A 33 mm cable hose lies in a rolling loop inside a robot's foot, its upper run above its lower one, both at radius 115 from the vertical axis. This part holds up the upper run where it is long and would sag onto the fixed clip and incoming cables, which reach up to height 112. The run's centre must stay at height 158. The loop's bend rolls to and fro but never enters the stretch from 123.5° to 270°. The only thing to hold on to is a stainless band, 1.2 mm thick, 132 mm inside radius, that reaches up to height 168. The load is the hose's own weight, some damp is present, and 300 are wanted yearly.

Anything between the two runs must stay out of the bend's way, so the tray is a sector from 130° to 262°, which leaves room for a lip at each end. It spans radii 98 to 132, half a millimetre more than the hose on each side, and its outer edge is welded to the band. Its top lies at height 141.5, right under the hose and well above the cables that come in.

It carries only about 0.27 m of hose, so 1.21 mm sheet is enough, held along one edge. I use 304, like the band, so that the two weld cleanly and need no paint where the hose rubs.

The upper run turns with the robot, so it slides along the tray, on and off over its ends. A square edge would cut it, so each end has a 12 mm lip, bent down 30° on a 4 mm radius. The lips are 4 mm narrower than the tray.

CAD program (CadQuery, mm):

```python
"""Guide tray. Carries the upper run where that is long, above the clip and the incoming cables; a lip leads the hose on at each end.

Drawn with its underside on z = 0, which lies at height 140.29 in the foot."""

import math
import cadquery as cq

GUIDE_R = 132
GUIDE_IN = 98
GUIDE_T = 1.21
TRAY_ENDS, TRAY_LIP = (130, 262), (12, 30, 4)       # the bend never comes between these angles; length, angle and radius of the lips there


def polar(r, angle):
    return r * math.cos(math.radians(angle)), r * math.sin(math.radians(angle))


TRAY_LIP_W = GUIDE_R - GUIDE_IN - 4


def tray_outline():
    first, last = TRAY_ENDS
    middle = (first + last) / 2
    return (
        cq.Workplane("XY")
        .moveTo(*polar(GUIDE_IN, first))
        .lineTo(*polar(GUIDE_R, first))
        .threePointArc(polar(GUIDE_R, middle), polar(GUIDE_R, last))
        .lineTo(*polar(GUIDE_IN, last))
        .threePointArc(polar(GUIDE_IN, middle), polar(GUIDE_IN, first))
        .close()
    )


def lip(end, turn):
    length, angle, radius = TRAY_LIP
    outer = radius + GUIDE_T
    plane = cq.Plane(
        origin=(*polar((GUIDE_IN + GUIDE_R) / 2, end), -radius),
        xDir=(*polar(1, end + turn), 0),      # x runs out along the lip
        normal=(*polar(1, end + turn - 90), 0),
    )
    return (
        cq.Workplane(plane)
        .moveTo(0, radius)
        .lineTo(0, outer)
        .threePointArc(polar(outer, 90 - angle / 2), polar(outer, 90 - angle))
        .polarLine(length, -angle)
        .polarLine(GUIDE_T, -90 - angle)
        .lineTo(*polar(radius, 90 - angle))
        .threePointArc(polar(radius, 90 - angle / 2), (0, radius))
        .close()
        .extrude(TRAY_LIP_W / 2, both=True)
    )


result = tray_outline().extrude(GUIDE_T)
for end, turn in zip(TRAY_ENDS, (-90, 90)):
    result = result.union(lip(end, turn))
```
